To keep a walking toy robot's foot flat, a link inside each thigh joins two parallel pins of 4.0 mm, 65 mm apart, and swings ±12° on them at every step. When the whole robot rests on the heel or toe wheels of one foot the link is pushed with 49 N or pulled with 60 N; at the lower pin it runs in a gap of 3.4 mm, away from the pins it has 3 mm of room either side of the line between them, and the upper pin enters blind, when the thigh is already closed. Two go into each of 100,000 robots a year, and nobody will ever oil them.

Small, dry, endlessly repeated swings on smooth pins ask for acetal, which slides without oil. The bar is moulded flat, with both holes along the draw.

It is 3 mm thick, 0.2 mm clear of each side of its gap, and 4 mm wide between two 7 mm eyes. The 4.2 mm holes leave the pins 0.2 mm of play. Pulled with 60 N, an eye has about 7.7 mm² beside its hole, which gives 8 MPa.

Push is the harder case for so slim a bar. It would buckle at about π² × 2600 × 9 / 65² = 55 N, only just above the 49 N, so this margin is thin and has to be tested.

Each hole opens into a 0.6 mm funnel on both faces. It leads the blind pin in, and the bar can be laid in either way round.

The model, in build123d:

```python
"""Levelling bar."""

import math
from build123d import *

THIGH_LENGTH = 65.0
LEVEL_PIN_D = 4.0
ROD_THICKNESS = 3.0
BAR_EYE_R = 3.5
CUT = Mode.SUBTRACT


def spot(axis, a, b, h):
    return Vector(*{"x": (h, a, b), "y": (a, h, b), "z": (a, b, h)}[axis])


def polar(radius, degrees, centre=(0, 0)):
    return centre[0] + radius * math.cos(math.radians(degrees)), centre[1] + radius * math.sin(math.radians(degrees))


def sketch(corners, radii):
    """A flat face through corners, each rounded by its radius as far as its two sides allow."""
    ends, edges = [], []
    for k, (p, r) in enumerate(zip(corners, radii)):
        a, b = corners[k - 1] - p, corners[(k + 1) % len(corners)] - p
        if not r:
            ends.append((p, p))
            continue
        half = math.radians(a.get_angle(b)) / 2
        run = min(r / math.tan(half), a.length * (0.48 if radii[k - 1] else 0.9), b.length * (0.48 if radii[(k + 1) % len(radii)] else 0.9))
        crest = p + (a.normalized() + b.normalized()).normalized() * (run * (1 - math.sin(half)) / math.cos(half))
        ends.append((p + a.normalized() * run, crest, p + b.normalized() * run))
    for here, following in zip(ends, ends[1:] + ends[:1]):
        if len(here) == 3:
            edges.append(Edge.make_three_point_arc(*here))
        edges.append(Edge.make_line(here[-1], following[0]))
    return Face(Wire(edges))


def feature(solid, mode, place, within):
    solid = solid.moved(place) if place else solid
    solids = solid.intersect(within).solids() if within else solid.solids()
    if mode != Mode.PRIVATE:
        add(solids, mode=mode)
    return solids[0]


def turn(axis, at, profile, mode=Mode.ADD, place=None, within=None, side=1):
    """A profile of (radius, h) revolved about the axis through at."""
    radial = spot(axis, *polar(1, 37), 0)
    face = sketch([spot(axis, *at, side * p[1]) + radial * p[0] for p in profile], [p[2] if len(p) > 2 else 0 for p in profile])
    return feature(Solid.revolve(face, 360, Axis(spot(axis, *at, 0), spot(axis, 0, 0, 1))), mode, place, within)


def eye(at, d, thickness, bevel=0.6):
    """The hole in a link, with a funnel on each face that finds its pin."""
    r, h = d / 2, thickness / 2
    turn("x", at, [(0, -h), (r + bevel, -h), (r, bevel - h), (r, h - bevel), (r + bevel, h), (0, h)], mode=CUT)


with BuildPart() as part:
    with BuildSketch(Plane.YZ):
        with Locations((0, -THIGH_LENGTH / 2)):
            Rectangle(4, THIGH_LENGTH)
        with Locations((0, 0), (0, -THIGH_LENGTH)):
            Circle(BAR_EYE_R)
    extrude(amount=ROD_THICKNESS / 2, both=True)
    for z in (0, -THIGH_LENGTH):
        eye((0, z), LEVEL_PIN_D + 0.2, ROD_THICKNESS)

result = part.part
```
